Underneath, a robot's hollow cast base is open, and its electronics must be shut in to IP67. This part closes it; loose cables lie on it. Measured from the drum's centre, the rim to seal on is a ring from 293 to 313 mm radius, joined to a box 396 mm wide that ends 505 mm behind, with 15 mm walls and 22 mm corners. The rim has M5 threads at 302 mm radius, at ±25°, ±70° and ±105°, and at 340 and 470 mm behind, 190 mm to each side. Two 62 mm feet pass down 225 mm behind and 250 mm to each side. The rim stands 8 mm above the stand's steel top. 300 a year.

Height decides the thickness: 8 mm less a 5 mm screw head leaves 3 mm. A 2 mm steel sheet keeps 1 mm free. It carries only cables, so it can stay flat: laser cut and painted, with liquid sealant on the rim.

The outline is a 310 mm radius joined to the box shape, 1 to 3 mm inside the casting's edge so that it never sticks out. Two round cut-outs of 72 mm clear the feet by 5 mm all round. They come to 300 mm from the centre, which still leaves 7 mm of rim to seal on.

Ten 5.5 mm holes match the threads. The weak spot is the rear edge, where 380 mm lie between screws. The sealant must bridge that, and a dip test has to prove it.

The part in build123d (millimetres):

```python
"""Base floor."""

import math
from collections import defaultdict
from build123d import *

def polar(radius, angle, about=(0, 0)):
    return about[0] + radius * math.cos(math.radians(angle)), about[1] + radius * math.sin(math.radians(angle))


CLEARANCE = {3: 3.4, 4: 4.5, 5: 5.5, 6: 6.6, 8: 9, 10: 11, 12: 13.5, 16: 17.5, 20: 22}
BASE_TAIL = [(-505, -198, 22), (-150, -198, 22), (-150, 198, 22), (-505, 198, 22)]
FOOT_BOLTS = [(-225, 250), (-225, -250)]
FLOOR_SCREWS = [polar(302, a) for a in (25, 70, 105, -25, -70, -105)] + [(x, y) for x in (-340, -470) for y in (-190, 190)]


def closed(arcs):
    """The face inside arcs (start, middle, end) and the straight lines between them."""
    edges = []
    for arc, following in zip(arcs, arcs[1:] + arcs[:1]):
        if math.dist(arc[0], arc[2]) > 1e-6:
            edges.append(Edge.make_three_point_arc(*arc))
        if math.dist(arc[2], following[0]) > 1e-6:
            edges.append(Edge.make_line(arc[2], following[0]))
    return Face(Wire(edges))


def rounded(corners):
    """A polygon of corners (x, y) or (x, y, radius)."""
    if sum(a[0] * b[1] - b[0] * a[1] for a, b in zip(corners, corners[1:] + corners[:1])) < 0:
        corners = corners[::-1]
    arcs = []
    for before, here, after in zip(corners[-1:] + corners[:-1], corners, corners[1:] + corners[:1]):
        at, radius = Vector(here[:2]), sum(here[2:])
        back, on = (Vector(before[:2]) - at).normalized(), (Vector(after[:2]) - at).normalized()
        half = math.radians(back.get_angle(on)) / 2
        ways = (back / math.tan(half), (back + on).normalized() * (1 / math.sin(half) - 1), on / math.tan(half)) if radius else [Vector()] * 3
        arcs.append([tuple(at + way * radius) for way in ways])
    return closed(arcs)


def grown(outline, by):
    return Face(outline.outer_wire().offset_2d(by))


def note(piece, kind, **sizes):
    vars(piece).setdefault("features", defaultdict(list))[kind].append(sizes)


def cut_holes(piece):
    """The holes that have been set out on a piece are cut in one go."""
    tools = vars(piece).get("features", {}).pop("uncut", [])
    if tools:
        add([seat * hole["tool"] for hole in tools for seat in hole["planes"]], mode=Mode.SUBTRACT)


def finished(piece):
    with piece:
        cut_holes(piece)
    part = piece.part
    part.features = vars(piece).get("features", defaultdict(list))
    return part


def sheet(piece, outline, thickness, holes=(), windows=()):
    """A flat blank with holes [(spots, diameter), ...] and windows."""
    with BuildSketch() as blank:
        add(outline)
        for spots, d in holes:
            with Locations(*spots):
                Circle(d / 2, mode=Mode.SUBTRACT)
        for window in windows:
            add(window, mode=Mode.SUBTRACT)
    note(piece, "sheet", blank=blank.sketch.face(), thickness=thickness)
    extrude(blank.sketch, thickness, dir=(0, 0, 1))


with BuildSketch() as plan:
    Circle(310)
    add(grown(rounded(BASE_TAIL), -1))
    with Locations(*FOOT_BOLTS):
        Circle(36, mode=Mode.SUBTRACT)
with BuildPart() as p:
    sheet(p, plan.sketch, 2, [(FLOOR_SCREWS, CLEARANCE[5])])

result = finished(p)
```
